This plate carries the rear foot of an outdoor hydraulic support on top of a 150 mm square steel post. Take the post's axis as the datum, with y to the rear.

On top sits a welded foot pad, 174 mm wide and 180 mm deep, centred on the post. The foot's pivot is 87 mm above the plate's upper face and receives up to 49.9 kN from a cylinder, of which 38 kN acts to the rear. In front, an upright plate 528 mm wide has its rear face at y = −116.2. Two bracing beams end on that plate, so the rearward force must get there.

A sheet cover stands above on four spacers with M8 screws, at x = ±160, y = 8.8 and x = ±130, y = 188.8. Nothing may reach behind y = 230. Yearly need: three.

The plate has to pass 38 kN forward to the upright plate, and resist the tilt of a pivot that stands 87 mm above it: 38 kN × 87 mm = 3.3 kNm. If the strip between pad and upright plate took all of that tilt, a 19.05 mm plate would see about 120 MPa. At 12.7 mm it would be about 270 MPa, too near the yield of S355 for a welded joint.

It is laser-cut from S355. The front edge is 460 mm wide, for a long weld against the upright plate. The sides taper to 310 mm at the rear, y = 213.8, which still leaves at least 20 mm of plate round the holes for the rear cover screws. The two rear corners are rounded to 15 mm.

The four M8 holes are tapped through the full thickness, clear of the welds round pad and post, so the cover needs no nuts below.

CAD program (build123d, mm):

```python
"""Seat plate."""

import math
from typing import NamedTuple
from build123d import *

class Thread(NamedTuple):
    d: float
    pitch: float
    core: float


M8 = Thread(8, 1.25, 6.8)
DRILL_POINT, POINTED_DRILLS = 140, 25  # wider drills are flat-bottomed
LEAD_IN = 0.8
DOWN = (0, 0, -1)


class Holes(NamedTuple):
    """Like holes that enter at spots and run along way."""
    kind: str
    spots: list
    way: tuple
    d: float
    depth: float
    thread: Thread = None
    thread_depth: float = 0
    slope: float = 0


def tapped(spots, way, thread, thread_depth, depth=None):
    return Holes("tapped", spots, way, thread.core, depth or math.ceil(thread_depth + 3 * thread.pitch), thread, thread_depth)


def point_length(d):
    return d / 2 / math.tan(math.radians(DRILL_POINT / 2)) if d <= POINTED_DRILLS else 0


def flare(length, slope):
    """What a cone gains in radius."""
    return length * math.tan(math.radians(slope))


def cut_holes(table):
    for holes in table:
        r, depth = holes.d / 2, holes.depth
        wall = [(r, 0), (r, depth), (0, depth + (0 if holes.kind in ("recessed", "fitted", "coned") else point_length(holes.d)))]
        if holes.kind == "tapped":
            full = holes.thread_depth
            wall[:2] = [(holes.thread.d / 2, 0), (holes.thread.d / 2, full), (r, full)] + [(r, depth)] * (depth > full)
        if holes.kind in ("fitted", "reamed"):
            wall[:1] = [(r + LEAD_IN, 0), (r, LEAD_IN)]
        if holes.kind == "coned":
            wall[0] = (r + flare(depth, holes.slope), 0)
        cutter = Solid.revolve(Face(Wire.make_polygon([(0, 0, 0), *((x, 0, z) for x, z in wall)])), 360, Axis.Z)
        with Locations(*(Plane(spot, z_dir=holes.way) for spot in holes.spots)):
            add(cutter, mode=Mode.SUBTRACT)


def both_x(*points):
    return [(s * p[0], *p[1:]) for p in points for s in (-1, 1)]


def at_z(points, z):
    return [(x, y, z) for x, y in points]


def about_y(half):
    """A whole outline from the half that lies right of the y axis."""
    return half + [(-x, y) for x, y in half[::-1]]


FOOT_SPACING = 1200
LEG = 1300
PLATE = 12.7
THICK_PLATE = 19.05
PAD_T = 25
PAD_CHANNEL = 3
PIVOT_HEIGHT = 65  # over the pad's channel
FOOT_Z = PLATE + PAD_T - PAD_CHANNEL + PIVOT_HEIGHT
FRONT_RISE = math.sqrt(LEG**2 - (FOOT_SPACING / 2) ** 2)
FOOT_DEPTH = FOOT_SPACING * math.sqrt(3) / 2
FRAME_TILT = math.asin(FOOT_DEPTH / 3 / FRONT_RISE)  # equal legs, the front pair upright
REAR_FOOT = Vector(0, FOOT_DEPTH * math.cos(FRAME_TILT), FOOT_Z + FOOT_DEPTH * math.sin(FRAME_TILT))
APEX_Y = 856
SEAT_FRONT_HALF, SEAT_REAR_HALF, SEAT_REAR = 230, 155, 1205
APEX_COVER_SCREWS = both_x((130, 1180), (160, 1000))


def turned_by(x, y, angle, points):
    return [(x + v.X, y + v.Y) for v in (Vector(*p).rotate(Axis.Z, angle) for p in points)]


def shifted(origin, points):
    return turned_by(*origin, 0, points)


SEAT_PLATE_HOLES = [tapped(at_z(shifted((0, -REAR_FOOT.Y), APEX_COVER_SCREWS), THICK_PLATE), DOWN, M8, THICK_PLATE, THICK_PLATE)]


def seat_plate_blank():
    with BuildSketch() as blank:
        front, rear = APEX_Y + THICK_PLATE - REAR_FOOT.Y, SEAT_REAR - REAR_FOOT.Y
        Polygon(*about_y([(SEAT_FRONT_HALF, front), (SEAT_REAR_HALF, rear)]), align=None)
        fillet(blank.vertices().group_by(Axis.Y)[-1], 15)
    return blank.sketch


with BuildPart() as part:
    extrude(seat_plate_blank(), amount=THICK_PLATE)
    cut_holes(SEAT_PLATE_HOLES)

result = part.part
```
